The swinging arm of a car's parking brake lever. Datum: its pivot; x along the handle, y toward its back, in mm.

- It turns about a fixed 5 mm plate. Bushes 6 mm long fit inside it at the pivot (8 mm rivet), at (91.5, 31.5) for a pawl and at (-17.5, -24.5) for the cable (6 mm rivets).
- Side play on the plate: 0.2 mm.
- The pawl and a 5.4 mm thick release rod run inside, the rod up to y = 75.5.
- A grip slides on from x = 274. It needs an outside 11 wide, from y = 59.5 to 80 at the end, and catches for two 5 mm tongues at x = 264, y = 68.5.
- Fixed stops meet lines (50, 15.5)-(93, 20) and (50, 62)-(-3, 28.5).
- The floor passes 57.5 from the pivot.
- Loads: 400 N up or 200 N sideways at x = 215; cable 3,300 N.
- Damp, salt; 150,000 a year.

Pawl and rod need a channel, and a channel is also stiff against the side push. I fold the arm to a U from 2.5 mm S355: 6 mm inside, 11 mm outside, open below. A progressive die pierces, dimples and trims the strip, then folds it at the last station. Black electrocoat protects it.

At the narrow part near the grip, 400 N × 76 mm gives about 65 MPa.

The 6 mm room is wider than the 5 mm plate. Five dimples in each wall stand 0.4 mm inward; the four round the pivot guide the plate and leave the 0.2 mm of play.

The walls deepen toward the pivot to reach the pawl and cable rivets, and their straight edges meet the stops. The tail is rounded by 12.5 mm and stays within 56.1 mm of the pivot, so it clears the floor by 1.4 mm. A window in each wall catches the grip's tongues.

The model, in FreeCAD:

```python
"""Arm."""

from math import cos, radians, sin, tan

import FreeCAD as App
import Part
from FreeCAD import Vector

PLAY = 0.3  # of the grip's tongues in the windows
DRAFT = 0.6  # degrees; the lower edge slopes like the moulded grip's bore
SLOPE = tan(radians(DRAFT))


def polar(radius, angle):
    return radius * cos(radians(angle)), radius * sin(radians(angle))


PIVOT_RIVET = (8, (16, 3), (11.5, 1.5))
ARM_RIVET = (6, (15, 2.5), (9, 1.5))
PLATE_T = 5
ARM_T, ARM_BEND_R = 2.5, 2.5
DIMPLES = [(-7, 11), (10.5, 13), (14, -4.5), (28.5, 16), (60.5, 70)]
DIMPLE_D, DIMPLE_H, SIDE_PLAY = 3.5, 0.4, 0.2
ARM_GAP = PLATE_T + 2 * DIMPLE_H + SIDE_PLAY
ARM_W = ARM_GAP + 2 * ARM_T
ARM_BACK, ARM_START, ARM_END = 80, 50, 274
ARM_BELLY = 59.5  # lower edge at the handle's end
CATCH_X = 264
CATCH_Y = 68.5
CATCH_L = 8
CATCH_W = 5
TOP_EDGE = [(50, 62, 5), (-3, 28.5, 8)]
LOW_EDGE = [(50, 15.5, 10), (93, 20, 12)]
TAIL = [(-42.5, -40, 12.5), (-22, -52, 12.5)]
THROAT = 139
ARM_SIDE = [(ARM_START, 73.5, 1.8), (44.5, 72, 2.5), *TOP_EDGE, (-21, -6, 60), *TAIL, *LOW_EDGE, (107, 41, 40),
            (THROAT, ARM_BELLY - (ARM_END - THROAT) * SLOPE, 40), (ARM_END, ARM_BELLY, 1.5)]
ARM_WINDOW = [(CATCH_X + dx, CATCH_Y + side * (CATCH_W / 2 + PLAY), 0.5) for dx, side in ((PLAY, -1), (PLAY, 1), (-CATCH_L, 1), (-CATCH_L, -1))]
TAIL_BEND, TAIL_ANGLE = -34, 7
CABLE_PIN, PAWL_PIN = (-17.5, -24.5), (91.5, 31.5)
ARM_HOLES = [((0, 0), PIVOT_RIVET[0]), (PAWL_PIN, ARM_RIVET[0]), (CABLE_PIN, ARM_RIVET[0])]


def outline(corners):
    """A face on the XY plane through corners (x, y) or (x, y, radius)."""
    points = [Vector(c[0], c[1], 0) for c in corners]
    edges = []
    for i, corner in enumerate(corners):
        point = start = end = points[i]
        radius = corner[2] if len(corner) > 2 else 0
        if radius:
            back = (points[i - 1] - point).normalize()
            ahead = (points[(i + 1) % len(points)] - point).normalize()
            half = back.getAngle(ahead) / 2
            start = point + back * (radius / tan(half))
            end = point + ahead * (radius / tan(half))
            middle = point + (back + ahead).normalize() * (radius / sin(half) - radius)
        if i:
            edges.append(Part.LineSegment(last, start).toShape())
        else:
            first = start
        if radius:
            edges.append(Part.Arc(start, middle, end).toShape())
        last = end
    edges.append(Part.LineSegment(last, first).toShape())
    return Part.Face(Part.Wire(edges))


inside, outside = ARM_GAP / 2, ARM_W / 2
tail_x, tail_y = polar(25, 180 + TAIL_ANGLE)
kink = ARM_T * tan(radians(TAIL_ANGLE / 2))

# the profile's own axes are the piece's y and z
profile = outline(
    [(ARM_BACK, 0), (ARM_BACK, outside, ARM_BEND_R + ARM_T), (TAIL_BEND - kink, outside, ARM_BEND_R + ARM_T),
     (TAIL_BEND + tail_x, outside + tail_y), (TAIL_BEND + tail_x, inside + tail_y), (TAIL_BEND, inside, ARM_BEND_R),
     (ARM_BACK - ARM_T, inside, ARM_BEND_R), (ARM_BACK - ARM_T, 0)],
)
profile.Placement = App.Placement(Vector(-50, 0, 0), App.Rotation(Vector(1, 1, 1), 120))
arm = profile.extrude(Vector(ARM_END + 60, 0, 0))

side = outline([(ARM_START, ARM_BACK + 5), *ARM_SIDE, (ARM_END, ARM_BACK + 5)]).extrude(Vector(0, 0, ARM_W))
window = outline(ARM_WINDOW).extrude(Vector(0, 0, ARM_W))
arm = arm.common(side.cut(window))

for x, y in DIMPLES:
    dimple = Part.makeCone(DIMPLE_D / 2, DIMPLE_D / 2 + DIMPLE_H, DIMPLE_H, Vector(x, y, 0))
    arm = arm.fuse(dimple.translated(Vector(0, 0, inside - DIMPLE_H)))
    arm = arm.cut(dimple.translated(Vector(0, 0, outside - DIMPLE_H)))
arm = arm.fuse(arm.mirror(Vector(0, 0, 0), Vector(0, 0, 1))).removeSplitter()

for (x, y), d in ARM_HOLES:
    arm = arm.cut(Part.makeCylinder(d / 2, 2 * ARM_W, Vector(x, y, -ARM_W)))

result = arm
Part.show(result)
```
